A patient couch is a sandwich of 3 mm carbon skins on 49 mm of foam. It needs something inside, on the lower skin, for the robot's mount to screw into.

Measure from the mounting axis, across and toward the head. The mount has six M10 screws at ±70 across and at -155, -30 and 95 along, with 8 mm dowels on the centreline at -155 and 95. A small pod hangs from M5 screws at (120, 290) and (120, 420). All enter from below. Inside the couch's frame there are 514 mm of width. No metal may lie beyond 485 mm toward the head, where the beam passes.

The worst load is a patient sitting far out: 2.6 kNm tipping the couch toward its head. The couch comes off often, but these screws stay in. Six a year.

The insert has two tasks: hold threads, and spread their pull into foam and skin. I take 6061 plate, 12.7 mm thick, and rout only its outline, so both faces stay as rolled and flat for gluing.

The tipping moment over 250 mm between the outer screw rows gives about 10 kN, 5 on each M10. The thread runs through the full 12.7 mm, where that load is small.

The plate is 400 × 660 mm, from -220 to 440 along the couch. It reaches 20 mm past the pod's last screw and stops 45 mm short of the beam's limit. Over that area the moment presses on the foam with at most 2.6 × 10⁶ × 6 / (400 × 660²) = 0.09 MPa. Corners of 20 mm radius avoid a sharp point in the foam. The dowel holes are reamed to 8.03 mm, and all holes are made in one jig.

The model, in build123d:

```python
"""Couch insert."""

import math
from collections import namedtuple
from build123d import *

LEAD_IN = 0.8
PITCH = {3: 0.5, 4: 0.7, 5: 0.8, 6: 1, 8: 1.25, 10: 1.5, 12: 1.75, 16: 2, 20: 2.5}
COUCH_Z = (390, 445)
COUCH_INSERT, INSERT_THICK = (400, 660, 20, (0, 110)), 12.7
X, Y, Z = Vector(1, 0, 0), Vector(0, 1, 0), Vector(0, 0, 1)
Holes = namedtuple("Holes", "points axis d depth kind through sink", defaults=("drill", True, 0))
Seat = namedtuple("Seat", "points axis d height cored mouth", defaults=(0, 0))
Slot = namedtuple("Slot", "mouth width length depth")


def across(axis):
    """The two directions square to a main axis."""
    return (Y, Z) if abs(axis.X) > 0.5 else (Z, X) if abs(axis.Y) > 0.5 else (X, Y)


def at(point, axis=Z, x_dir=None):
    return Location(Plane(Vector(point), x_dir or axis.cross(across(axis)[0]).cross(axis), axis))


def shifted(points, by):
    return [Vector(p) + by for p in points]


def tapped(points, axis, size, depth, through=False):
    return Holes(points, axis, size, depth, "tap", through)


def drill_depth(holes):
    """How deep the drill's full diameter goes: past the thread or the reamed length in a blind hole."""
    if holes.through or holes.kind == "drill":
        return holes.depth
    return holes.depth + (3 * PITCH[holes.d] if holes.kind == "tap" else 1)


def rounded(width, length, radius, centre=(0, 0)):
    with BuildSketch() as sketch:
        with Locations(centre):
            RectangleRounded(width, length, radius)
    return sketch.face()


def prism(face, start, end, plane=Plane.XY, taper=0, mode=Mode.ADD):
    extrude(plane.offset(start) * face, abs(end - start), dir=plane.z_dir * math.copysign(1, end - start), taper=taper, mode=mode)


def slot_section(slot, depth):
    with BuildSketch() as sketch:
        SlotOverall(slot.length, slot.width)
    return slot.mouth.offset(-depth) * sketch.face()


def machine(features):
    """Cuts seats, holes and slots into the part in hand."""
    cutters = []
    for f in features:
        if isinstance(f, Slot):
            extrude(slot_section(f, 0), -f.depth, mode=Mode.SUBTRACT)
            extrude(slot_section(f, LEAD_IN), LEAD_IN, taper=-45, mode=Mode.SUBTRACT)
            continue
        r = f.d / 2
        if isinstance(f, Seat):
            edge = [(r, 0), (r, f.mouth - LEAD_IN), (r + LEAD_IN + f.height - f.mouth, f.height)] if f.mouth else [(r, 0), (r, f.height)]
        else:
            edge = [(f.sink / 2, 0), (r, r - f.sink / 2), (r, -f.depth)] if f.sink else [(r, 0), (r, -f.depth)]
            if drill_depth(f) > f.depth:
                edge += [(core_size(f) / 2, -f.depth), (core_size(f) / 2, -drill_depth(f))]
        section = Face(Wire.make_polygon([(x, 0, z) for x, z in [(0, 0), *edge, (0, edge[-1][1])]]))
        cutter = Solid.revolve(section, 360, Axis.Z)
        cutters += [at(p, f.axis) * cutter for p in f.points]
    if cutters:
        add(cutters, mode=Mode.SUBTRACT)


def core_size(holes):
    """The drill that goes before a tap or a reamer."""
    if holes.kind == "tap":
        return round(holes.d - PITCH[holes.d] + 0.01, 1)
    return round(holes.d - (0 if holes.kind == "drill" else 0.2 if holes.d <= 13 else 0.5), 1)


COUCH_BOLTS = [Vector(x, y, COUCH_Z[0]) for x in (-70, 70) for y in (-155, -30, 95)]
COUCH_DOWELS = [Vector(0, y, COUCH_Z[0]) for y in (-155, 95)]
POD_SCREWS = [Vector(120, y, COUCH_Z[0]) for y in (290, 420)]
COUCH_INSERT_CUTS = [tapped(shifted(points, Z * -COUCH_Z[0]), -Z, size, INSERT_THICK, True) for points, size in ((COUCH_BOLTS, 10), (POD_SCREWS, 5))]
COUCH_INSERT_CUTS += [Holes(shifted(COUCH_DOWELS, Z * -COUCH_Z[0]), -Z, 8.03, INSERT_THICK, "ream")]
face = rounded(*COUCH_INSERT)
thickness = INSERT_THICK
cuts = COUCH_INSERT_CUTS

with BuildPart() as part:
    prism(face, 0, thickness)
    machine(cuts)

result = part.part
```
